- Output shaft of an air-driven rotary actuator that swings 45° back and forth. Both ends drive the machine.
- Datum: the shaft's middle, rear positive. The ends lie at ±83.3 mm and are 22.2 mm across, each for a 6.35 mm square key, 31.75 long.
- Plain bushes: bore 22.26 mm from -34.9 to -16.6, and the same from 16.6 to 32.5. The rear bush's inner face takes rearward thrust, 356 N.
- A hardened pinion, bore 22.5 mm, is pressed on from the front and must stop with its rear face at 14.5. Its key is 4.76 mm square, 25.4 long, centred on the datum, and its keyway's top lies 12.7 mm from the axis.
- All keys in line, since they show the gear's timing.
- Torque 42 N m reversing; 92 N m and 4.9 kN of tooth force at a stop. 2,224 N across at -57.9.
- Damp air. 2,000 a year.

Both ends stand in damp air and the stresses are moderate, so I choose stainless 304, turned between chuck and centre. The overhung load gives 2,224 × 32.15 = 71.5 N m at the front bush, or 67 MPa; a stop blow makes about 130 MPa at the pinion.

A collar, 28 mm across and 2 mm thick, does two jobs. Its front stops the pinion at 14.5, and its back runs on the rear bush. The pinion's seat is ground to 22.54 mm for a press fit. The front journal stays at 22.2 mm, so the pinion slides freely over it until it reaches the seat.

The three keyways are milled in one line. The outer two are 38.1 mm long and open at the ends. Their floors lie 7.5 mm from the axis, and the pinion's at 7.85 mm, deep enough for its key to clear the pinion's keyway top. All are 0.03 mm narrow, so the keys stay put.

The model, in build123d:

```python
"""Pinion shaft. Along Z, the rear end at +Z, all three keyways toward +X."""

from math import radians, tan
from build123d import *

DRILL_TIP = 118
DEPTH = 65
ROOT_FILLET = 0.5
SHAFT_D, SHAFT_OUT, SHAFT_CHAMFER = 22.2, 50.8, 0.7  # 7/8 in shaft
SHAFT_HALF = DEPTH / 2 + SHAFT_OUT  # the rear end is like the front one
COLLAR_D = 28  # stops the pinion and bears on the rear bush
THRUST_SPAN = 33  # from the pinion's hub to the back of the collar
CENTRE_HOLE_D, CENTRE_ANGLE = 2.5, 60
KEY_W = 6.35  # 1/4 in square key, ASME B17.1
KEYWAY_FLOOR = 7.5  # from the axis
KEYWAY_L = 38.1
KEY_TIGHT = 0.03  # the shaft's keyways are this much narrower than their keys
PINION_W = 29
PINION_BORE = 22.5
PINION_SEAT_D, PINION_SEAT_AT, PINION_SEAT_RAMP = PINION_BORE + 0.04, -15.5, 0.6  # press fit as H6/r6, which carries the reversing torque
PINION_KEY_W, PINION_KEY_L, PINION_KEY_FLOOR = 4.76, 25.4, 7.85  # 3/16 in square key, sunk deep in the softer shaft
PINION_KEYWAY_L = PINION_KEY_L + 0.2
ON_BASE = (Align.CENTER, Align.CENTER, Align.MIN)


def point_length(d, angle=DRILL_TIP):
    return d / 2 / tan(radians(angle / 2))


def rims(part, d):
    """The full circles of that diameter among a part's edges."""
    return part.edges().filter_by(GeomType.CIRCLE).filter_by(lambda e: abs(2 * e.radius - d) < 1e-3 and e.is_closed)


def centre_holes(half_length):
    """One in each end of a piece that lies along Z about the origin."""
    with BuildPart(mode=Mode.PRIVATE) as holes:
        with Locations(*[Plane((0, 0, s * half_length), z_dir=(0, 0, -s)) for s in (-1, 1)]):
            Cone(CENTRE_HOLE_D / 2, 0, point_length(CENTRE_HOLE_D, CENTRE_ANGLE), align=ON_BASE)
    return holes.part


journal, seat, collar = SHAFT_D / 2, PINION_SEAT_D / 2, COLLAR_D / 2
roots = [(seat, PINION_W / 2), (journal, THRUST_SPAN / 2)]
with BuildPart() as shaft:
    with BuildSketch(Plane.XZ) as section:
        Polygon((0, -SHAFT_HALF), (journal, -SHAFT_HALF), (journal, PINION_SEAT_AT - PINION_SEAT_RAMP), (seat, PINION_SEAT_AT), roots[0],
                (collar, PINION_W / 2), (collar, THRUST_SPAN / 2), roots[1], (journal, SHAFT_HALF), (0, SHAFT_HALF), align=None)
        fillet([section.vertices().sort_by_distance(root)[0] for root in roots], ROOT_FILLET)
    revolve(axis=Axis.Z)
    chamfer(rims(shaft, SHAFT_D).filter_by(lambda e: abs(e.arc_center.Z) > THRUST_SPAN), SHAFT_CHAMFER)
    with BuildSketch(Plane.YZ.offset(KEYWAY_FLOOR)):
        with GridLocations(0, 2 * SHAFT_HALF, 1, 2):
            SlotOverall(2 * KEYWAY_L, KEY_W - KEY_TIGHT, rotation=90)
    extrude(amount=KEY_W, mode=Mode.SUBTRACT)
    with BuildSketch(Plane.YZ.offset(PINION_KEY_FLOOR)):
        SlotOverall(PINION_KEYWAY_L, PINION_KEY_W - KEY_TIGHT, rotation=90)
    extrude(amount=PINION_KEY_W, mode=Mode.SUBTRACT)
    add(centre_holes(SHAFT_HALF), mode=Mode.SUBTRACT)

result = shaft.part
```
